A hand-pumped reagent dispenser stands on this block, which links bottle, filling valve, cylinder and outlet. Heights are in mm from its lower edge.

- Bottle: GL45 neck, 45x4, bore 30, rim 20.5 high; hand-tightened.
- Filling valve, from below: thread 22x1.5, 14.5 to 21.7 high; its 16x1.5 O-ring seals on a face at 23.5, inside a 19.7 bore.
- Cylinder: foot 27.2 across at 46.6; Luer female mouth 4.29 at 48.2, lock thread 7.9x2.35, two starts.
- Pump sleeve: thread 34x2, 7.5 long, above a seat at 47.4.
- Outlet, level at 35.7: check disc 9.8 across, its face 26.7 from the axis; connector with 11x1.5 O-ring at 39; nut thread 18x1.5.
- Opposite: Luer female air vent.
- A sprung band, 47.6 inside, covers 26 to 45.4.
- Dilute acids and alkalis at 1 bar; 121 °C steam; 45 N push; 15,000 a year.

Steam at 121 °C, acids and alkalis all point to PP, and the many threads and ports to injection moulding.

One upright channel runs from the filling valve to the Luer cone, with a side bore to the outlet. There a ring seat 8.4 mm across stands 27 mm out, 0.3 mm past the disc's free face, so the disc rests bent shut. The outlet's gland is 1.15 mm deep and squeezes the 1.5 mm O-ring by 23%.

The bottle's rim bears on a lip 0.4 mm wide and 37 mm across. The vent opens inside that lip, 14.3 mm off the axis, so air reaches the bottle without crossing the liquid.

A solid waist, 47.5 mm across, would sink in the mould and add mass. It is cored to crossing webs of 2 mm at most, and the band hides the pockets. Twelve flutes on the collar give grip, and keep the piece from turning while the threaded cores unscrew.

CAD program (CadQuery, mm):

```python
"""Valve block."""

import cadquery as cq
from math import radians, tan

DRAFT = 0.8
SLOPE = tan(radians(DRAFT))
PLAY = 0.3
SNUG = 0.035
GL45_D = 45
GL45_THREAD_H = 12
GL45_DEPTH = 23.5
RIM_LIP_D, RIM_LIP_H = 37, 3  # the lip that seals on the bottle's rim
RIM_Z = GL45_DEPTH - RIM_LIP_H
BLOCK_D, COLLAR_H, WAIST_TOP, DECK = 50, 26, 45.4, 47.4
BAND_WALL, FLUTES, FLUTE_W, FLUTE_DEPTH = 1.2, 12, 8, 0.7
SPOUT_Z = (COLLAR_H + WAIST_TOP) / 2
PUMP_THREAD = 34
PUMP_THREAD_H = 7.5
VENT_X, VENT_BOSS_D = 14.3, 8
LUER_TIP, LUER_MOUTH, LUER_TAPER, LUER_LEN, LUER_DEPTH = 3.97, 4.29, 0.06, 9.2, 7.6  # standard Luer cone
LUER_THREAD = 7.9
WELL_H = 5.5
RING_BORE = 11
INLET_RING_BORE = 16
GLAND = 1.15
INLET_GLAND_D, INLET_GLAND_H = INLET_RING_BORE + 3.7, 1.8  # the smooth wall round the inlet's ring
INLET_THREAD = 22
INLET_THREAD_H = 9
DISC_SEAT_D = 8.4
OUTLET_THREAD = 18
OUTLET_NECK = 15.6
OUTLET_SEAT = 27
OUTLET_END = 39
NUT_FROM = 26.5
CYLINDER_Z = DECK - 0.8
LIP_LEN = 4
FLOOR_RISE = LIP_LEN + PLAY
HUB_TOP = CYLINDER_Z + FLOOR_RISE - LUER_LEN + (LUER_MOUTH - LUER_TIP + 2 * SNUG) / LUER_TAPER  # the cone is tight when the foot lands on the block


def turn(profile, plane="XZ"):
    """Revolves (radius, height) points about the plane's y axis."""
    return cq.Workplane(plane).polyline(profile).close().revolve(360, (0, 0, 0), (0, 1, 0))


OUTWARD = cq.Plane(origin=(0, 0, SPOUT_Z), xDir=(0, 0, 1), normal=(0, -1, 0))
BACKWARD = cq.Plane(origin=(0, 0, SPOUT_Z), xDir=(0, 0, 1), normal=(0, 1, 0))

r, waist, hub = BLOCK_D / 2, BLOCK_D / 2 - BAND_WALL - 0.05, LUER_THREAD / 2
well, top, recess, seat = HUB_TOP - WELL_H, DECK + PUMP_THREAD_H, CYLINDER_Z, DISC_SEAT_D / 2
pocket = (WAIST_TOP - COLLAR_H - 3.6) / 2

# GL45 cap
block = turn([(GL45_D / 2, RIM_Z - GL45_THREAD_H), (GL45_D / 2 + 0.15, 0), (r - COLLAR_H * SLOPE, 0), (r, COLLAR_H), (waist, COLLAR_H), (waist, WAIST_TOP), (r, WAIST_TOP), (r - 0.1, DECK),
              (PUMP_THREAD / 2, DECK), (PUMP_THREAD / 2, top), (14.8, top), (14.7, recess), (0, recess), (0, GL45_DEPTH), (GL45_D / 2, GL45_DEPTH)])
block = block.faces("<Z").edges(cq.selectors.RadiusNthSelector(-1)).fillet(0.6)
block = block.edges(cq.selectors.NearestToPointSelector((0, 0, recess))).fillet(0.5)
block = block.union(turn([(RIM_LIP_D / 2 - 0.2, RIM_Z), (RIM_LIP_D / 2 + 0.2, RIM_Z), (RIM_LIP_D / 2 + 0.7, GL45_DEPTH), (RIM_LIP_D / 2 - 0.7, GL45_DEPTH)]))

# grip flutes, wider towards the bottom
flare = COLLAR_H * SLOPE
flutes = (
    cq.Workplane("XY", origin=(0, 0, -2))
    .polarArray(r, 180 / FLUTES, 360, FLUTES)
    .rect(4 + 2 * flare, FLUTE_W + 2 * flare)
    .extrude(COLLAR_H, taper=DRAFT)
    .cut(cq.Solid.makeCone(r - FLUTE_DEPTH - flare, r - FLUTE_DEPTH, COLLAR_H, cq.Vector(0, 0, -2)))
)
block = block.cut(flutes)

# the waist is cored to three crossing webs
spread = r * SLOPE
pockets = (
    cq.Workplane("XZ", origin=(0, r + 1, SPOUT_Z))
    .rarray(r + 2, pocket + 2, 2, 2)
    .rect(r + 2 * spread, pocket + 2 * spread)
    .extrude(r, taper=DRAFT)
)
block = block.cut(pockets).cut(pockets.rotate((0, 0, 0), (0, 0, 1), 180))

boss, inlet = GL45_DEPTH - INLET_THREAD_H, INLET_THREAD / 2
block = block.union(turn([(0, GL45_DEPTH), (INLET_GLAND_D / 2, GL45_DEPTH), (INLET_GLAND_D / 2, GL45_DEPTH - INLET_GLAND_H), (inlet, GL45_DEPTH - INLET_GLAND_H), (inlet, boss), (inlet + 1.9, boss),
                          (inlet + 2.1, COLLAR_H - 1), (4, COLLAR_H - 1), (4, well - 2.4), (7.9, well - 1.5), (7.9, recess - 0.5), (0, recess - 0.5)]))
block = block.union(turn([(0, 0), (3.7, 0), (4.6, OUTLET_SEAT - 5.2), (OUTLET_NECK / 2, OUTLET_SEAT - 4.8), (OUTLET_NECK / 2, NUT_FROM), (OUTLET_THREAD / 2, NUT_FROM + 1),
                          (OUTLET_THREAD / 2, OUTLET_END), (0, OUTLET_END)], OUTWARD))
block = block.union(turn([(0, VENT_X - 3), (VENT_BOSS_D / 2, VENT_X - 2.9), (VENT_BOSS_D / 2, r - 0.4), (0, r - 0.4)], BACKWARD))
block = block.union(cq.Workplane("XY", origin=(VENT_X, 0, COLLAR_H)).circle(2.6).extrude(SPOUT_Z - COLLAR_H))
block = block.cut(turn([(hub, well), (5.9, well), (6, recess), (hub, recess)]))
block = block.union(turn([(0, well), (hub, well), (hub, HUB_TOP), (0, HUB_TOP)]))  # Luer lock hub
block = block.cut(turn([(0, GL45_DEPTH), (2.1, GL45_DEPTH), ((LUER_MOUTH - LUER_DEPTH * LUER_TAPER) / 2, HUB_TOP - LUER_DEPTH), (LUER_MOUTH / 2, HUB_TOP), (0, HUB_TOP)]))  # Luer female cone
block = block.cut(turn([(0, 0), (1.4, 0), (1.65, OUTLET_SEAT - 1.2), (seat - 0.3, OUTLET_SEAT - 1.2), (seat, OUTLET_SEAT), (seat + 0.4, OUTLET_SEAT), (seat + 0.5, OUTLET_SEAT - 0.8),
                        (RING_BORE / 2 - 0.12, OUTLET_SEAT - 0.8), (RING_BORE / 2, OUTLET_END - GLAND), (7.35, OUTLET_END - GLAND), (7.35, OUTLET_END), (0, OUTLET_END)], OUTWARD))
block = block.cut(turn([(0, VENT_X - 1.4), ((LUER_MOUTH - (r + 1 - VENT_X) * LUER_TAPER) / 2, VENT_X - 1.4), (LUER_MOUTH / 2, r - 0.4), (0, r - 0.4)], BACKWARD))  # vent, Luer female for a filter's slip cone
block = block.cut(cq.Solid.makeCone(1.1, 0.95, SPOUT_Z - GL45_DEPTH, cq.Vector(VENT_X, 0, GL45_DEPTH)))

result = block
```
